Please design the planet carrier for a window robot's track drive. It takes the torque of three planets to the drive wheel: 0.22 N m rated, 0.53 at the current limit, at 43 rpm in PTFE grease. Two go in each robot, 100,000 a year.

Measure along the axle from the wheel's middle plane, outboard positive.

- A fixed 3 mm steel pin runs right through.
- The wheel has a square socket, 6.1 mm with 0.6 mm corners, open at 8.1 and ending at 0.9; it narrows by half a degree a side.
- The housing wall, from 8.5 to 10.3, has a 9.25 mm round bearing hole.
- Planets lie from 12.5 to 16.65 on a 7.5 mm radius, 120 degrees apart, with 3.2 mm bores. A plate at 16.9 covers them.
- Outboard of the wall, the ring gear's teeth leave a radius of 10.9 mm.

Torque enters on three points and leaves through a square, with a bearing between. All of this can be one acetal moulding, and acetal runs well in the housing's hole and under the planets.

A disc of 20 mm diameter, 1.75 mm thick, turns inside the ring gear with 0.9 mm to spare. Three 3 mm pegs carry the planets. At 0.53 N m each takes 0.53 / (3 x 0.0075) = 24 N. Acting 2.3 mm from the disc, that bends the peg to about 20 MPa, well below acetal's yield of some 65.

On the other side a 9 mm journal runs in the 9.25 mm hole. Beyond it comes a 6 mm square about 7 mm long, with a chamfered tip that finds the socket.

The central bore narrows from 3.35 to about 3.1 mm, so it clears the pin everywhere and still releases its core. The mould parts at the disc's peg face.

CAD program (build123d, mm):

```python
"""Carrier."""

from math import cos, radians, sin, tan
from build123d import *

DRAFT, FINE_DRAFT, PILOT_DRAFT = 1.0, 0.5, 0.6
PIN_D = 3.0
PIN_RUN = 3.25
LEAD_IN = 0.3
FLANGE_Z = 8.1
WEB_T = 1.8
SQUARE = 6.0
MODULE = 0.5
SUN_TEETH = 15
PLANET_TEETH = 15
PLANETS = 3
PLANET_ORBIT = MODULE * (SUN_TEETH + PLANET_TEETH) / 2
JOURNAL_D, CARRIER_R, CARRIER_Z, PLANET_Z = 9.0, 10.0, (10.55, 12.3), (12.5, 16.65)


def polar(radius, angle):
    return radius * cos(radians(angle)), radius * sin(radians(angle))


def rectangle(width, length, radius=0.0, at=(0, 0)):
    with BuildSketch() as outline:
        with Locations(at):
            RectangleRounded(width, length, radius) if radius else Rectangle(width, length)
    return outline.sketch


def drafted(sketch, z0, z1, draft=DRAFT):
    """The sketch at z0, extruded to z1 and narrowing on the way."""
    faces, rise = [face if face.normal_at().Z > 0 else -face for face in sketch.faces()], (0, 0, abs(z1 - z0))
    prisms = Part([Solid.extrude_taper(face, rise, draft) if draft else Solid.extrude(face, rise) for face in faces])
    return Pos(0, 0, z0) * (prisms if z1 > z0 else prisms.mirror(Plane.XY))


def pad(sketch, z0, z1, draft=DRAFT):
    add(drafted(sketch, z0, z1, draft))


def boss(diameter, z0, z1, places=((0, 0),), draft=DRAFT, lead=0.0):
    """Round bosses or pegs that stand on z0, with a lead-in at their tips."""
    way, r = (1 if z1 > z0 else -1), diameter / 2
    tip_r = r - abs(z1 - z0) * tan(radians(draft))
    tip = [(tip_r, z1 - way * lead), (tip_r - lead, z1)] if lead else [(tip_r, z1)]
    peg = turned([(0, z0), (r, z0), *tip, (0, z1)])
    with Locations(*places):
        add(peg)


def bore(diameter, z0, z1, places=((0, 0),), draft=0.0, lead=0.0):
    """Holes that open at z0, with a lead-in there."""
    way, r = (1 if z1 > z0 else -1), diameter / 2
    mouth = [(r + lead, z0), (r, z0 + way * lead)] if lead else [(r, z0)]
    hole = turned([(0, z0), *mouth, (r - abs(z1 - z0) * tan(radians(draft)), z1), (0, z1)])
    with Locations(*places):
        add(hole, mode=Mode.SUBTRACT)


def turned(profile):
    """A solid of revolution about z from (radius, z) corners."""
    with BuildPart() as solid:
        with BuildSketch(Plane.XZ):
            Polygon(*profile, align=None)
        revolve(axis=Axis.Z)
    return solid.part


PLANET_ANGLES = [360 * k / PLANETS for k in range(PLANETS)]

with BuildPart() as carrier:
    boss(2 * CARRIER_R, CARRIER_Z[1], CARRIER_Z[0])
    boss(JOURNAL_D, CARRIER_Z[0], FLANGE_Z + 0.1, draft=0)
    pad(rectangle(SQUARE, SQUARE, 0.8), FLANGE_Z + 0.1, WEB_T / 2 + 0.5, FINE_DRAFT)
    boss(PIN_D, CARRIER_Z[1], PLANET_Z[1], [polar(PLANET_ORBIT, a) for a in PLANET_ANGLES], FINE_DRAFT, LEAD_IN)
    pad(rectangle(SQUARE - 0.12, SQUARE - 0.12, 0.8), WEB_T / 2 + 0.5, WEB_T / 2 + 0.2, 45)
    bore(PIN_RUN + 0.1, CARRIER_Z[1], 0, draft=PILOT_DRAFT, lead=LEAD_IN)

result = carrier.part
```
